A screwdriving head has to come off its vertical slide for service and go back to the same place, and this piece is the fixed half of that joint. Behind it stand two posts 10 mm wide and 88 mm tall, centred 47 mm to each side of its middle, with M4 threads at heights ±11 and ±33; in front, the head's back plate lies flat against it, with M5 screws 32 mm left and 15 mm right of the middle at heights -39 and 26, and 5 mm dowels fixed in the head at the same two distances, at height -6.5. Head and payload weigh up to 73 N, acting about 56 mm in front, and 300 pieces a year go into dry workshops.

What matters is a flat face with two good dowel holes. A plate of 6061-T6, 88 x 106 x 8 mm, covers both posts, and milling gives the face and the holes.

The load tips the head with 73 x 56 = 4.1 N m. Across the 65 mm between the M5 rows that is 63 N, so strength does not set the thickness; the screws do. The M4 heads that hold the plate to the posts must lie below the front face, because the head's plate covers part of that side. They are sunk 4.5 mm, which leaves 3.5 mm under them. The M5 threads run right through, and the head's screws reach 7.2 mm into them, 1.4 times their diameter.

The dowel holes are reamed 0.02 mm over size: the dowels stay in the head and slip out of this plate. All eight post positions are drilled.

The model, in FreeCAD:

```python
"""Z plate, lying on its back: x points up the slide, y to the left as seen from the front, and the origin is the middle of the face against the posts."""

import FreeCAD as App
import Part
from FreeCAD import Vector

CLEAR = {3: 3.4, 4: 4.5, 5: 5.5, 6: 6.6, 8: 9}
HEAD_BORE = {3: 6, 4: 7.5, 5: 9, 6: 10.5, 8: 14}
LEAD_IN = 0.4
PRESS = 0.02  # a reamed seat lies this far under its pin, a slip hole this far over


def grid(firsts, seconds):
    return [(a, b) for a in firsts for b in seconds]


def pair(half, middle=0):
    return (middle - half, middle + half)


def row(count, step, middle=0):
    return [middle + (k - (count - 1) / 2) * step for k in range(count)]


Z_POSE = 170
Z_FOOT = 318
Z_PLATE_U, Z_PLATE_L, Z_PLATE_W, PLATE_T = -26, 88, 106, 8
Z_PLATE_HOLES = grid(row(4, 22), pair(47))
BIT_OFFSET = -8.5
CLAMP_Z = 461
TOOL_SCREWS = grid(pair(23.5), (-38, 27))
TOOL_DOWELS, TOOL_DOWEL_D = grid(pair(23.5), [-5.5]), 5


def drill(shape, places, d, depth):
    return shape.cut([Part.makeCylinder(d / 2, depth, Vector(x, y, PLATE_T - depth)) for x, y in places])


def sink(shape, places, d, mouth):
    depth = (mouth - d) / 2
    return shape.cut([Part.makeCone(d / 2, mouth / 2, depth, Vector(x, y, PLATE_T - depth)) for x, y in places])


def counterbore(shape, places, size, depth, sunk):
    shape = drill(shape, places, CLEAR[size], depth)
    return drill(shape, places, HEAD_BORE[size], sunk)


def ream(shape, places, d, depth):
    shape = drill(shape, places, d, depth)
    return sink(shape, places, d, d + 2 * LEAD_IN)


middle = Z_FOOT + Z_POSE + Z_PLATE_U - CLAMP_Z
screws, dowels = [[(z - middle, -BIT_OFFSET - x) for x, z in pattern] for pattern in (TOOL_SCREWS, TOOL_DOWELS)]

part = Part.makeBox(Z_PLATE_L, Z_PLATE_W, PLATE_T, Vector(-Z_PLATE_L / 2, -Z_PLATE_W / 2, 0))
part = part.makeFillet(3, [e for e in part.Edges if e.BoundBox.ZLength > PLATE_T / 2])
part = counterbore(part, Z_PLATE_HOLES, 4, PLATE_T, 4.5)
part = drill(part, screws, 5, PLATE_T)
part = ream(part, dowels, TOOL_DOWEL_D + PRESS, PLATE_T)

result = part
Part.show(result)
```
